- Joins the top of a grapple's post to the longer plate that carries its two hanging ears.
- Datum: post centre, x along the longer plate.
- Below: two upright plates, each 127 mm along x and 19.05 mm thick, 76.2 mm over both.
- Above: a flat plate 200 × 82 × 12.7 mm. The ears stand on it at about x = ±75 mm, outside the post.
- Hanging load 12 kN. The overload is a tilting moment of 9.2 kN m. It reaches the ears through a pin above, as about 42 kN up at x = 111 mm and down at x = -111 mm.
- Stay within the 200 mm length of the plate above.
- Outdoors, painted after welding.
- 60 a year.

The ears land 11.5 mm outside the post's edge, so this piece has to be a short, stiff bracket on both sides. The pin's 42 kN acts 47 mm outside that edge, which makes 2.0 kN m. In 25.4 mm S355 plate, 76.2 mm wide like the post below, that gives about 240 MPa against a yield of 345.

The plate is 194 mm long, just inside the one above. The bending falls away towards the ends, so the underside slopes up from 64 mm out, at about 35°, to a 2 mm land at the tip. Under the ear some 18 mm is left, which makes 30 mm with the plate welded above. The middle is a disc 128 mm across.

The outline is cut from plate, and the two sloping faces are milled with the piece on an angle plate. For one piece per grapple that needs no special tooling.

The model, in CadQuery:

```python
"""Post cap. A disc with two wedges that prop the clevis."""

import cadquery as cq

T19 = 19.05
T25 = 25.4
T38 = 38.1
POST_CAP_D, POST_CAP_L, POST_CAP_FOOT, POST_CAP_LAND = 128, 194, 128, 2


def post_cap_outline():
    return (
        cq.Sketch()
        .circle(POST_CAP_D / 2)
        .rect(POST_CAP_L, T38 + 2 * T19)
        .clean()
    )


wedge = (
    cq.Workplane("XZ")
    .polyline([
        (POST_CAP_FOOT / 2, 0),
        (POST_CAP_L / 2, 0),
        (POST_CAP_L / 2, T25 - POST_CAP_LAND),
    ])
    .close()
    .extrude(POST_CAP_D, both=True)
)

cap = (
    cq.Workplane("XY")
    .placeSketch(post_cap_outline())
    .extrude(T25)
    .cut(wedge)
    .cut(wedge.mirror("YZ"))
)

result = cap
```
